Above and around the two blade discs of a robotic mower, this part contains clippings and stones and moves with the cutting height. At mid-height, in mm from the ground under the drive axle, the discs turn at x 135 and 330; their blades sweep 220 and 160 at z 35, at 2,500 rpm. It bolts up against two motor cups at z 60, with three M4 screws on a 25 circle round each 10 mm shaft, one of them toward the tail. The chassis floor leaves room up to z 62. Each disc has a round collar, 59 across, that rises to z 55.5, and grass must be kept from winding onto the shaft inside it. A finger guard hangs below the rear disc from six thread-forming screws 2.9 x 9.5, through lugs 3 mm thick, at z 40, on an 88.5 radius, at ±42, ±78 and ±138° from the tail. Yearly need: 40,000.

Both discs move together, so one piece can cover them. PP with 30% glass stays stiff in wet grass and takes the hits of small stones.

Two round pans, open below, are joined by a middle section. Their roof is 3 mm thick and its top lies at z 60, so at least 2 mm stay free under the chassis at every height. The side lips stand 3 mm outside the blade circles. Round the rear disc they end at z 40, 4.4 mm above the 0.6 mm thick blades, and the finger guard's bars close that gap. Round the front disc nothing else would close it, and a stone that a blade strikes sideways would fly out under such a lip. So the front pan's lip and the middle section's sides reach down to z 32, 3 mm below the blades, and end 2 mm short of the finger guard. Grass bends under the lip and springs up again behind it. Twelve radial ribs stiffen each roof.

Round each shaft hangs a collar with a 62 mm bore, which reaches down to z 47. It overlaps the disc's 59 mm collar by 8.5 mm with a 1.5 mm gap, so grass has to turn two corners to reach the shaft.

Six bosses on the rear lip take the finger guard's screws. All faces draw straight up or down, without slides.

CAD program (build123d, mm):

```python
"""Guard."""

import math
from build123d import *

WALL = 3
RIB = 2
DRAFT = 1.5
SMALL_PILOT = 2.3
SMALL_BOSS = 6
MAIN_X, MAIN_CUT, TRIM_X, TRIM_CUT = 135, 220, 330, 160  # the main disc cuts the swath; the trimming disc in the tail cuts up to a wall as the mower turns
DISC_Z = 42
GUARD_FOOT, GUARD_GAP = 40, 3
FRONT_FOOT, FRONT_END = 32, 256  # the front pan's lip and the middle's sides reach 3 below the blades, back to this x, just short of the finger guard
COMB_LUGS = (-138, -78, -42, 42, 78, 138)
CUP_Z = 60
CUP_R = 24.5
CUTTER_PCD = 25
CUTTER_SHAFT = 10
PILLAR = (250, 42)


def lean(angle):
    return math.tan(math.radians(angle))


def polar(r, angle, x=0.0, y=0.0):
    return x + r * math.cos(math.radians(angle)), y + r * math.sin(math.radians(angle))


def grown(face, by):
    face = Face(face.outer_wire().offset_2d(by)) if by else face
    return face if face.normal_at().Z > 0 else -face


def oblong(x, y, length, width, radius=None, angle=0):
    """A rectangle with round corners or, without a radius, with round ends."""
    with BuildSketch(mode=Mode.PRIVATE) as plan:
        with Locations((x, y)):
            RectangleRounded(length, width, radius, rotation=angle) if radius else SlotOverall(length, width, rotation=angle)
    return plan.sketch.face()


def prism(face, z0, z1, draft=0.0):
    """The face, laid at z0 and drawn to z1. It narrows on its way by the draft; a negative draft widens it."""
    if draft < 0:
        return prism(grown(face, abs(z1 - z0) * lean(-draft)), z1, z0, -draft)
    if not draft:
        return Solid.extrude(face.moved(Pos(0, 0, z0)), (0, 0, z1 - z0))
    solid = Solid.extrude_taper(face if face.normal_at().Z > 0 else -face, (0, 0, abs(z1 - z0)), draft)
    return (solid if z1 > z0 else solid.mirror(Plane.XY)).moved(Pos(0, 0, z0))


def rib(a, b, z0, z1, thick=RIB):
    """A drafted rib from a to b, rooted at z0."""
    run = Vector(*b) - Vector(*a)
    face = Face.make_rect(run.length, thick).moved(Pos((a[0] + b[0]) / 2, (a[1] + b[1]) / 2) * Rot(0, 0, math.degrees(math.atan2(run.Y, run.X))))
    return prism(face, z0, z1, 0.6)


def peg(x, y, z0, z1, d, draft=1.0):
    """A round of diameter d at z0 that narrows toward z1 by the draft; a negative draft widens it."""
    at, tip = Plane((x, y, z0), x_dir=(1, 0, 0), z_dir=(0, 0, z1 - z0)), d / 2 - abs(z1 - z0) * lean(draft)
    return Solid.make_cone(d / 2, tip, abs(z1 - z0), at) if draft else Solid.make_cylinder(d / 2, abs(z1 - z0), at)


def sleeve(x, y, z0, z1, outside, inside, draft=1.0):
    """A round wall, rooted at z0 and drafted on both faces."""
    return peg(x, y, z0, z1, outside, draft).cut(peg(x, y, z0, z1, inside, -draft))


def cored(x, y, mouth, floor, d, land=0.0, draft=0.55):
    """A blind hole of diameter d at its chamfered mouth, drafted; or, with a land, of diameter d over that length above its floor."""
    way, taper = math.copysign(1, mouth - floor), (abs(mouth - floor) - land) * lean(draft)
    walls = [(d / 2, floor), (d / 2, floor + way * land), (d / 2 + taper, mouth - 0.5 * way)] if land else [(d / 2 - taper, floor), (d / 2, mouth - 0.5 * way)]
    return turned([(0, floor), *walls, (walls[-1][0] + 0.5, mouth), (0, mouth)], x, y)


def holes(places, z0, z1, d):
    return [peg(x, y, z0, z1, d, 0) for x, y in places]


def turned(profile, x=0.0, y=0.0):
    """An (r, z) profile turned about an upright axis."""
    return Solid.revolve(Face(Wire.make_polygon([(r, 0, z) for r, z in profile])), 360, Axis.Z).moved(Pos(x, y, 0))


def cut(*shapes):
    add(list(shapes), mode=Mode.SUBTRACT)


CUTTERS = (MAIN_X, TRIM_X)
CUTTER_AXES = [(x, 0) for x in CUTTERS]
CUTTER_HOLES = [polar(CUTTER_PCD / 2, 120 * k) for k in range(3)]
GUARD_Z = CUP_Z - WALL
LABYRINTH_R = CUP_R + 5
COMB_WALL_R = TRIM_CUT / 2 + GUARD_GAP
COMB_SCREWS = [polar(COMB_WALL_R + 5.5, angle, TRIM_X) for angle in COMB_LUGS]

reach = [(x, width / 2 + GUARD_GAP, foot) for x, width, foot in zip(CUTTERS, (MAIN_CUT, TRIM_CUT), (FRONT_FOOT, GUARD_FOOT))]
with BuildPart() as guard:
    add([peg(x, 0, CUP_Z, foot, 2 * (r + WALL) - 1, -DRAFT) for x, r, foot in reach] + [prism(oblong(PILLAR[0], 0, 70, 96, 4), CUP_Z, FRONT_FOOT, -DRAFT)])
    add([peg(x, y, GUARD_FOOT + 10, GUARD_FOOT, SMALL_BOSS + 1, -DRAFT) for x, y in COMB_SCREWS])
    cut(*[cored(x, y, GUARD_FOOT, GUARD_FOOT + 8, SMALL_PILOT) for x, y in COMB_SCREWS])
    cut(*[peg(x, 0, foot, GUARD_Z, 2 * r, DRAFT) for x, r, foot in reach], prism(oblong(PILLAR[0], 0, 70, 91, 2), FRONT_FOOT, GUARD_Z, DRAFT))
    cut(prism(oblong(FRONT_END + 20, 0, 40, 104, 2), FRONT_FOOT, GUARD_FOOT, 5))  # room for the finger guard behind the middle's sides
    add([sleeve(x, 0, GUARD_Z + 1, DISC_Z + WALL + 2, 2 * LABYRINTH_R + 8, 2 * LABYRINTH_R + 3) for x in CUTTERS])  # outer collars of the labyrinths
    add([rib(polar(LABYRINTH_R + 2.6, 30 * k, x), polar(r + 0.8, 30 * k, x), GUARD_Z + 1, GUARD_Z - 7) for x, r, _ in reach for k in range(12)])
    cut(*holes(CUTTER_AXES, GUARD_Z, CUP_Z, CUTTER_SHAFT + 2), *holes([(x + u, v) for x in CUTTERS for u, v in CUTTER_HOLES], GUARD_Z, CUP_Z, 4.3))

result = guard.part
```
